This shaft takes a belt's drive into a greased wrist housing and turns a mitre gear there. Measured from the gear's apex at z = 0, the gear's bore (8 mm) runs from z = -24 to -9.7, with a 2 mm washer behind it. A 688 bearing (8 x 16 x 5) follows from -31 to -26, then a lip seal for a 10 mm shaft between -44 and -37, a 608 bearing (8 x 22 x 7) from -55 to -48, a 5.5 mm spacer sleeve, and a pulley of 8 mm bore from -75 to -60.5. Gear and pulley have keyways for 3 mm keys, 12 mm long. It runs at up to 4,000 rpm and carries 0.62 N m; the belt pulls with 110 N at z = -71. Yearly number: 1,500.

Everything on this shaft has an 8 mm bore except the seal, which wants 10 mm. One 10 mm collar between the two bearings therefore does both jobs: the seal runs on it, and each inner ring bears against one of its ends. Parts go on from both sides. The seal goes on from the pulley's end, where its lip must climb from 8 to 10 mm. The usual lead-in starts at about 8.5 mm and would leave the collar's end a face of (8.5 - 8) / 2 = 0.25 mm, less than the 0.3 mm corner of the 608's inner ring, which would then have nothing to bear on. The collar's corners therefore stay sharp. They would cut the lip, so the seal goes on over a tapered fitting sleeve, 10.1 mm across where it meets the collar, which covers both the keyseat and the corner.

It is turned from C45 bar, which can be hardened locally. The seal rubs at 3.14 x 0.010 x 4,000 / 60 = 2.1 m/s, so the collar is induction-hardened and ground. The journals are ground to 8.005 mm, a light press in the bearings.

The belt pulls 19.5 mm from the middle of the 608: 110 x 19.5 = 2,145 N mm on a modulus of 50 mm³ gives 43 MPa. Two closed keyseats, 1.8 mm deep, lie under pulley and gear, clear of the bearings.

The part in FreeCAD (millimetres):

```python
"""Pinion shaft."""

import FreeCAD as App
import Part
from FreeCAD import Vector

LEAD_IN = 0.5
SMALL_BEARING_PRESS = 0.005

WRIST_SHAFT = 8
KEY_WIDTH, KEY_LENGTH, KEY_SEAT = 3, 12, 1.8
KEY_LAND = 1
J5_BUFFER_SEAT = -55
MITRE_BACK = 24
TRUNNION_END = J5_BUFFER_SEAT
WRIST_PULLEY_AT = 60.5
SETTING_WASHER = 2  # behind each mitre gear, chosen in steps of 0.05 for 0.1 of backlash
PULLEY_BEARING, PINION_BEARING, PINION_SEAL = (8, 22, 7), (8, 16, 5), (10, 22, 7)  # 608, 688, and a lip seal to DIN 3760 A
PINION_BEARINGS = (TRUNNION_END + 0.05, -MITRE_BACK - SETTING_WASHER - PINION_BEARING[2])  # lower ends of the 608 and the 688, with 0.05 of end float
PINION_JOURNAL = WRIST_SHAFT + SMALL_BEARING_PRESS  # k5
SEAL_TRACK = (PINION_SEAL[0], PINION_BEARINGS[0] + PULLEY_BEARING[2], PINION_BEARINGS[1])  # hardened, and ground without lead
PINION_STEPS = [(PINION_JOURNAL, -76, SEAL_TRACK[1]), SEAL_TRACK, (PINION_JOURNAL, SEAL_TRACK[2], -9.5)]
PINION_KEYS = [-WRIST_PULLEY_AT - KEY_LAND - KEY_LENGTH, KEY_LAND - MITRE_BACK]


def keyway(start):
    """Cutter for a round-ended keyway on the +x side, from its lower end."""
    x, r = WRIST_SHAFT / 2 - KEY_SEAT, KEY_WIDTH / 2
    low, high = start + r, start + KEY_LENGTH - r
    outline = Part.Wire([
        Part.LineSegment(Vector(x, r, low), Vector(x, r, high)).toShape(),
        Part.Arc(Vector(x, r, high), Vector(x, 0, high + r), Vector(x, -r, high)).toShape(),
        Part.LineSegment(Vector(x, -r, high), Vector(x, -r, low)).toShape(),
        Part.Arc(Vector(x, -r, low), Vector(x, 0, low - r), Vector(x, r, low)).toShape(),
    ])
    return Part.Face(outline).extrude(Vector(KEY_WIDTH, 0, 0))


steps = [Part.makeCylinder(d / 2, z1 - z0, Vector(0, 0, z0)) for d, z0, z1 in PINION_STEPS]
shaft = steps[0].multiFuse(steps[1:]).removeSplitter()

# Outer corners are chamfered, except the collar's ends
ends = (PINION_STEPS[0][1], PINION_STEPS[-1][2])
rims = [e for e in shaft.Edges if any(abs(e.CenterOfMass.z - z) < 0.001 for z in ends)]
shaft = shaft.makeChamfer(LEAD_IN, rims)

for start in PINION_KEYS:
    shaft = shaft.cut(keyway(start))

result = shaft
Part.show(result)
```
